At each end of a rover's body an 8 mm round rod runs crosswise, and this part hangs a small air pump from it. The pump weighs 70 g and lies fore and aft, its axis 34 mm below the rod's; its body is 84 mm long, 24.8 mm in diameter for the first 30 mm and then 26.8 mm. Kerb drops multiply its weight about seven times, and it must neither swing on the rod nor slide in its seat. The second copy in each rover is a spare place for another instrument, which makes four a year.

The load is tiny. With the block centred on the rod, the pump's middle lies 27 mm to one side of it, so a drop gives 0.7 N × 7 × 27 mm = 0.13 Nm. Shape matters more than strength, so I print it in PETG.

- **Eye:** a 25 mm bore in a 36 mm ring, 30 mm long to meet the pump's step. A 2.9 mm screw from below pins the pump.
- **Grip on the rod:** the bar above is 80 mm long and 26 mm high. Two M5 screws, 54 mm apart in melted-in inserts, press on the rod and stop it turning.

It prints with the pump's axis upright, so the eye comes out round. The rod's 8.3 mm hole then lies flat, and its roof is drawn to a point so that it needs no support. A 36 mm window exposes the rod at the top, and its far wall leans 45° for the same reason.

CAD program (build123d, mm):

```python
"""Rod block. Clamped on a tie rod that lies along y; the front one's eye takes the pump, the rear one's is spare."""

from collections import namedtuple
from build123d import *

PILOT = {2.9: 2.3, 3.5: 2.7, 4.2: 3.3, 4.8: 3.8}  # pilot for each tapping screw
SIDES = (-1, 1)
TIE_D = 8
BLOCK_WIDE, BLOCK_LONG, BLOCK_HIGH, BLOCK_DROP, BLOCK_BORE, BLOCK_BOLT, BLOCK_WINDOW = 30, 80, 26, 34, 25, 27, 36
FROM_ZERO = (Align.CENTER, Align.CENTER, Align.MIN)
UP = (0, 0, 1)
DOWN = (0, 0, -1)
FAR = (0, 1, 0)
REAR = (1, 0, 0)
Drilled = namedtuple("Drilled", "at way d depth tapped", defaults=[False])


def facing(at, way, spin=0):
    """A place whose z axis points along way."""
    across = REAR if abs(Vector(way).normalized().X) < 0.9 else FAR
    return Plane(at, x_dir=across, z_dir=way).location * Rot(0, 0, spin)


def drill(holes):
    """Cuts a list of holes into the part being built."""
    for d, depth in sorted({(h.d, h.depth) for h in holes}):
        with Locations(*[facing(h.at, h.way) for h in holes if (h.d, h.depth) == (d, depth)]):
            Cylinder(d / 2, depth, align=FROM_ZERO, mode=Mode.SUBTRACT)


def both(*xs):
    return [i * x for x in xs for i in SIDES]


def teardrop(d, toward):
    """A hole that is printed lying: its roof comes to a point at this angle."""
    with BuildSketch(mode=Mode.PRIVATE) as shape:
        Circle(d / 2)
        Rectangle(d / 2, d / 2, rotation=toward - 45, align=Align.MIN)
    return shape.face()


with BuildPart() as part:
    with BuildSketch(Plane.YZ):
        RectangleRounded(BLOCK_LONG, BLOCK_HIGH, 2)
        with Locations((0, -BLOCK_DROP / 2)):
            SlotCenterToCenter(BLOCK_DROP, BLOCK_HIGH + 10, rotation=90, mode=Mode.ADD)
        with Locations((0, BLOCK_HIGH / 2)):
            Rectangle(BLOCK_LONG, BLOCK_HIGH, align=(Align.CENTER, Align.MIN), mode=Mode.SUBTRACT)
        with Locations((0, -BLOCK_DROP)):
            Circle(BLOCK_BORE / 2, mode=Mode.SUBTRACT)
    extrude(amount=BLOCK_WIDE / 2, both=True)
    extrude(Plane.XZ * teardrop(TIE_D + 0.3, 0), BLOCK_LONG / 2, both=True, mode=Mode.SUBTRACT)
    drill([Drilled((0, y, 0), UP, 6, BLOCK_HIGH) for y in both(BLOCK_BOLT)] + [Drilled((0, 0, -BLOCK_DROP), DOWN, PILOT[2.9], BLOCK_HIGH)])
    with BuildSketch(Plane.XZ):  # a window over the rod; its far wall leans 45 degrees
        floor, top, side = -TIE_D / 2 - 1, BLOCK_HIGH / 2, BLOCK_WIDE / 2
        land = floor + side - 4
        Polygon((-TIE_D, floor), (2, floor), (side - 2, land), (side, land), (side, top), (-TIE_D, top), align=None)
    extrude(amount=BLOCK_WINDOW / 2, both=True, mode=Mode.SUBTRACT)

result = part.part
```
